Eight optical fibres end in a row on top of a lens block, and their ferrules need holding down. If one lifts, its light goes out of focus. Design the piece that holds all eight.

Datum: the middle of the row on the block's top face, which is 20 mm wide (x) and 92 mm long (y).
- Ferrules: 6 mm across, flush with the face, at 9 mm pitch from y -31.5 to 31.5.
- Fibres: 1.5 mm thick, rising from the ferrules' centres and then bending away at about 18 mm radius. Both ends carry ferrules, so nothing can be threaded over them, and they are in place before this piece goes on.
- Threads: M3 at x 0, y ±41.5.
- A circuit board with its mask stands 5.5 mm above the face, from x 10 outward.

Allow 1 N for the fibres' light spring. Yearly need: 1,200, one per instrument.

Because the fibres cannot be threaded through holes, the clamp is a comb: eight 2 mm slots, open along one edge, pass round the 1.5 mm fibres from the side. Each slot ends in a half-round centred on its fibre, so metal bears on the 6 mm ferrule on both sides and behind.

It is laser-cut from 1 mm stainless 304 and tumbled, which takes the burrs off the edges beside the fibres. The sheet is thin enough to slide in under the bends.

The softest part is the 8 mm spine between the two screws, 83 mm apart. With 1 N at its middle it bends 83³ / (48 x 193,000 x 8 / 12) = 0.09 mm. Aluminium of the same thickness would bend almost three times as far and let the ferrule rise with it.

At 18 x 92 mm the comb stays within the block's top and clear of the board.

The part in OpenSCAD (millimetres):

```openscad
// Fibre comb. Slides in under the fibres' bends and holds the ferrules down in the lens bar.

$fn = 96;

WELL_PITCH = 9;
BAR = [20, 92, 31];
BAR_SCREWS_Y = [-41.5, 41.5];
CLAMP_T = 1;
CLAMP_SLOT = 2;
CLEAR_M3 = 3.4;
CORNER_R = 2;
CHANNELS = [for (k = [0:7]) (k - 3.5) * WELL_PITCH];

module rounded_rectangle(size, r) {
    offset(r = r)
        square([size.x - 2 * r, size.y - 2 * r], center = true);
}

module slot(length, width) {
    hull()
        for (x = [-length / 2, length / 2])
            translate([x, 0])
                circle(d = width);
}

linear_extrude(height = CLAMP_T)
    difference() {
        rounded_rectangle([BAR.x - 2, BAR.y], CORNER_R);

        for (y = CHANNELS)
            translate([-BAR.x / 2, y])
                slot(BAR.x, CLAMP_SLOT);

        for (y = BAR_SCREWS_Y)
            translate([0, y])
                circle(d = CLEAR_M3);
    }
```
